A ring magnet has to travel with the piston of a 16 mm air cylinder so that a reed switch outside can sense it. Design the piece that holds the magnet on the rod, in front of the piston.

The magnet is brittle and plastic-bonded, 15 mm outside, 10 mm inside and 4 mm thick. The rod is 5.94 mm in diameter and steps down to a 4 mm stud at a square shoulder. Your piece seats on that shoulder, and the piston screws up against its other end. The piston's front face must lie 6.1 mm behind the shoulder. When the cylinder pushes, 141 N pass from piston to rod through this piece, and the magnet must carry none of it. With the outer stops removed, its front face lands on a urethane washer, 11 × 7 mm. Two go into each product, 10,000 a year.

The piece must not disturb the magnet's field, so it is aluminium, 6061-T6, turned from bar and anodised.

It is a flange with a spigot. The spigot is 9.9 mm in diameter, an easy fit in the 10 mm magnet. Behind the 2 mm flange it is 4.1 mm long, 0.1 mm more than the magnet is thick. The piston therefore tightens on aluminium, and the magnet is only held by its adhesive.

The flange is 15.6 mm in diameter: it covers the magnet and stays 0.2 mm off the bore. Its flat face also meets the urethane washer.

The 4.1 mm hole clears the stud. Its 0.3 mm chamfer leaves a ring from 4.7 to 5.94 mm on the rod's shoulder, 10.4 mm². The push gives 141 / 10.4 = 14 MPa there.

CAD program (FreeCAD, mm):

```python
"""Magnet carrier."""

import FreeCAD as App
import Part
from FreeCAD import Vector

LEAD_IN = 0.3
CARRIER, CARRIER_FLANGE, CARRIER_SPIGOT, CARRIER_LENGTH, CARRIER_HOLE = 15.6, 2, 9.9, 6.1, 4.1


def drilled(d, depth, lead):
    """The room of a hole that goes up from z = 0, with a chamfered mouth."""
    bore = Part.makeCylinder(d / 2, depth)
    mouth = Part.makeCone(d / 2 + lead, d / 2, lead)
    return bore.fuse(mouth).removeSplitter()


flange = Part.makeCylinder(CARRIER / 2, CARRIER_FLANGE)
spigot = Part.makeCylinder(CARRIER_SPIGOT / 2, CARRIER_LENGTH)
carrier = flange.fuse(spigot).removeSplitter()

# The rims of the bottom and top faces
rims = [
    e for e in carrier.Edges
    if abs(e.CenterOfMass.z) < 1e-4 or abs(e.CenterOfMass.z - CARRIER_LENGTH) < 1e-4
]
carrier = carrier.makeChamfer(LEAD_IN, rims)
carrier = carrier.cut(drilled(CARRIER_HOLE, CARRIER_LENGTH + 1, LEAD_IN))

result = carrier
Part.show(result)
```
